A stop lever sits on the end of a 6 mm actuator shaft and takes the blow at each end of the swing. This part clamps it there.

- It bears on the shaft's flat, which is 0.5 mm deep and 7 mm long.
- The lever grips the shaft's other side. It is 4 mm thick along the shaft and 15 mm wide, with two M2 threads 10.2 mm apart, one to each side of the shaft.
- Each M2 screw pulls with about 600 N. On a stop, the lever's torque of 1.2 N m passes to the flat through this part.
- Lever and retainer turn together inside a housing: keep within 14 mm of the shaft's axis, and within the lever's 4 mm along it, as an 11 mm coupling on the shaft's end sits against the lever's upper face and fixed stops pass 0.7 mm above that face.
- The lever's face stays 0.5 mm short of the flat, so all the clamping force goes through this part.

The part is a short beam: the flat pushes in the middle and two screws pull at the ends. A plain bar does that, so it is sawn from bright 4 × 4 mm C45 key steel, which comes with true faces. Nothing needs milling.

The flat is 3.3 mm wide, so each screw acts 5.1 − 1.66 = 3.44 mm beyond its edge. 600 N there gives 2,060 N mm on a section modulus of 4³/6 = 10.7 mm³, or 193 MPa. C45 yields at about 430 MPa. The screws' 1,200 N can shift 1.66 mm to the flat's edge, which makes 2.0 N m, so a steady 1.2 N m doesn't rock the bar.

Four millimetres also matches the lever's thickness, so the bar adds no height under the stops. At 15 mm it is as long as the lever is wide. Two 2.3 mm holes clear the M2 screws, and are drilled in a jig that takes the bar's middle as its datum, so the bar fits either way round.

CAD program (CadQuery, mm):

```python
"""Lever retainer. A length of DIN 6880 key steel that lies across the flat.

Origin: middle of the face that bears on the flat, 2.5 mm from the shaft's axis. x runs along the shaft, z away from it.
"""

import cadquery as cq

SCREW_PLAY = 0.3  # clearance holes; for M2 between ISO 273 fine (2.2) and medium (2.4)
LEVER_T = 4
LEVER_W = 15
LEVER_SCREW = 2
LEVER_SCREW_Y = 5.1

result = (
    cq.Workplane("XY")
    .rect(LEVER_T, LEVER_W)
    .pushPoints([(0, LEVER_SCREW_Y), (0, -LEVER_SCREW_Y)])
    .circle((LEVER_SCREW + SCREW_PLAY) / 2)
    .extrude(LEVER_T)
)
```
